- Upper half of the arm that carries a camera head between tilt motor and bearing, and turns it in roll.
- Datum: crossing of tilt axis (x) and roll axis (y, aft); z up.
- The lower half meets it at z 0. M2 × 14 screws come from below, heads at z -8, at (-53, 27), (-29, 84), (35, 84) and (61.5, 73.5).
- Tilt motor: case 35 × 12, x -59 to -47; wires need 6 behind it.
- Tilt bearing: 13 × 5, x 59.5 to 64.5.
- Roll motor: front face at y 96. Its hub is a hexagon, 16 over corners, y 91.2 to 95.9, then a 19 disc to y 88.4.
- Head: x -44 to 56, sweeping a radius of 70.2 about x from x -26 to 38, and shrinking to 58 at its sides.
- End stop: the head's 4 mm peg, 22 from the tilt axis at x 56 to 62, halts 39.5° above aft with 9 N.
- Landing: 14 N from the head. Rain. 3,000 a year.

Motors and bearing have ends larger than their seats, so they can't be threaded into a closed arm. Splitting it at z 0, through both axes, lets them be laid in and shut in.

The half is an open U-shaped channel with 1.5 mm walls and 12 mm depth; with the lower half it becomes a closed box, stiff in twist for its weight. A380, die-cast, fills such walls, and every seat draws in one direction. Only the four M2 threads are cut.

On one arm a half cup, 35.2 inside, holds the tilt motor, which is bonded in, with room for wires behind it. On the other, the bearing's seat is 0.1 larger in radius and 0.6 longer than the bearing, which is bonded where it settles, so casting errors don't load it. At the back a hexagonal opening, 0.1 clear all round, keeps the roll hub from turning; adhesive fills the gap, which would otherwise leave 1.5° of play either way.

The inner back wall lies at y 79, clear of the sweeping head. The arm's top face at z 12 is the end stop: the peg's centre is then 14 high, and 22 × sin 39.5° = 14.

The model, in CadQuery:

```python
"""Yoke upper."""

from math import atan2, cos, radians, tan
import cadquery as cq

DOWN = (0, 0, -1)
AFT = (0, 1, 0)
PORT_SIDE = (1, 0, 0)


def oblong(x0, x1, y0, y1):
    return [(x0, y0), (x1, y0), (x1, y1), (x0, y1)]


def outline(points, r, z=0, inset=0):
    """A counterclockwise polygon with corners of radius r, drawn in by inset, at height z."""
    p = [cq.Vector(*q) for q in points]
    corners = []
    for a, b, c in zip(p[-1:] + p[:-1], p, p[1:] + p[:1]):
        u, v = (b - a).normalized(), (c - b).normalized()
        half = atan2(u.cross(v).z, u.dot(v)) / 2
        inward = cq.Vector(-(u + v).y, (u + v).x, 0).normalized()
        b = b + inward * (inset / cos(half)) + cq.Vector(0, 0, z)
        radius = max(r - inset, 0.5) if half > 0 else -max(r + inset, 0.5)
        run, bulge = radius * tan(half), radius * (1 / cos(half) - 1)
        corners.append((b - u * run, b + inward * bulge, b + v * run))
    edges = []
    for this, following in zip(corners, corners[1:] + corners[:1]):
        edges.append(cq.Edge.makeThreePointArc(*this))
        edges.append(cq.Edge.makeLine(this[2], following[0]))
    return cq.Wire.assembleEdges(edges)


def lofted(points, r, levels):
    """A drafted or chamfered body: one outline at each (height, inset)."""
    return cq.Workplane(obj=cq.Solid.makeLoft([outline(points, r, z, inset) for z, inset in levels], True))


def turned(profile, at):
    """A profile of (radius, height) revolved about the y axis of a plane."""
    return cq.Workplane(at).polyline(profile).close().revolve(360, (0, 0), (0, 1))


BOND = 0.1  # glue line in cast and moulded seats

GIMBAL_WALL = 1.5
CASE_R = 17.5
CASE_LENGTH = 12
HUB_CORNERS = 16
HUB_NECK = 4.8
# planes of the turned profiles, y along the shaft
ROLL_MOTOR = cq.Plane((0, 96, 0), xDir=PORT_SIDE, normal=DOWN)
TILT_MOTOR = cq.Plane((-47, 0, 0), xDir=AFT, normal=DOWN)
IDLER = cq.Plane((56, 0, 0), xDir=AFT, normal=DOWN)
YOKE_HALF = 12
YOKE_BACK = 93.4
YOKE_PLAN = [(-65, 6), (-48, 6), (-48, 65), (-36, 79), (46, 79), (58, 67), (58, 4), (70, 4), (70, 73), (52, YOKE_BACK), (-44, YOKE_BACK), (-65, 73)]
YOKE_BOSSES = [(-53, 27, 0), (-29, 84, -90), (35, 84, -90), (61.5, 73.5, 45)]


def motor_cup(room, at):
    """Outside and inside of a cup in which a gimbal motor's case is bonded, with room for wires behind it."""
    back, r = -CASE_LENGTH - room, CASE_R + 2
    outside = [(0, 1.6), (r - 1, 1.1), (r, 0), (r, back + 1.5), (r - 2.6, back - 1.1), (0, back - 1.7)]
    inside = [(0, 2), (10, 2), (10, 0.25), (CASE_R + BOND, 0), (CASE_R + BOND, -CASE_LENGTH - BOND), (CASE_R - 1.2, -CASE_LENGTH - 0.2), (CASE_R - 1.2, back + 0.6), (0, back - 0.1)]
    return turned(outside, at), turned(inside, at)


def slab(plan, r, half, wall=0):
    """One drafted, chamfered half of a link, or the room inside it."""
    return lofted(plan, r, [(0, wall), (half - 3 - wall * 0.4, 0.55 + wall), (half - wall, 3 + wall * 0.55)])


def wall_bosses(bosses, height, width=5.4):
    """Drafted screw bosses, each run into its nearest wall."""
    boss = lofted(oblong(-2.7, 14, -width / 2, width / 2), 2.4, [(0, 0), (height, -0.8)])
    result = cq.Workplane()
    for x, y, angle in bosses:
        placed = boss.rotate((0, 0, 0), (0, 0, 1), angle).translate((x, y, 0))
        result = result.union(placed) if result.solids().size() else placed
    return result


def blind_tap(d, pitch, start, end):
    """A blind thread ends in two pitches of core hole and the drill's point."""
    core, floor = (d - pitch) / 2, end + 2 * pitch
    profile = [(0, start), (d / 2, start), (d / 2, end), (core, end), (core, floor), (0, floor + 0.6 * core)]
    return turned(profile, cq.Plane.named("XZ"))


outside, inside = motor_cup(6.5, TILT_MOTOR)
half = (
    outside
    .union(turned([(0, 1.2), (10.5, 1.5), (11, 2), (11, 8), (17.2, 8.3), (18, 9), (18, 14.8), (16.5, 16.2), (0, 16.7)], IDLER))
    .union(turned([(0, 2.4), (13, 2.8), (14, 3.8), (14, 15), (12, 17.2), (0, 17.6)], ROLL_MOTOR))
    .cut(cq.Workplane("XY").rect(500, 500).extrude(-200))
    .union(slab(YOKE_PLAN, 4, YOKE_HALF))
    .cut(slab([(x, max(y, 9)) for x, y in YOKE_PLAN], 4, YOKE_HALF, wall=GIMBAL_WALL))
    .cut(inside)
    .cut(turned([(0, 1), (5.4, 1), (5.4, 3.2), (6.5 + BOND, 3.2), (6.5 + BOND, 8.8), (5.4, 8.8), (5.4, 10), (16.2, 10.4), (16.2, 14.4), (0, 15)], IDLER))  # 686 bearing, bonded where it settles
    .cut(turned([(0, HUB_NECK), (11.8, HUB_NECK), (12.4, 5.4), (12.4, 14.4), (11, 15.4), (0, 15.9)], ROLL_MOTOR))
    .cut(cq.Workplane("XZ", origin=(0, 96, 0)).polygon(6, HUB_CORNERS + 2 * BOND / cos(radians(30))).extrude(6))
)

bosses = wall_bosses(YOKE_BOSSES, YOKE_HALF).intersect(slab(YOKE_PLAN, 4, YOKE_HALF, wall=GIMBAL_WALL / 2))
half = half.union(bosses)

tap = blind_tap(2, 0.4, -1, 6.8)
for x, y, _ in YOKE_BOSSES:
    half = half.cut(tap.translate((x, y, 0)))

result = half
```
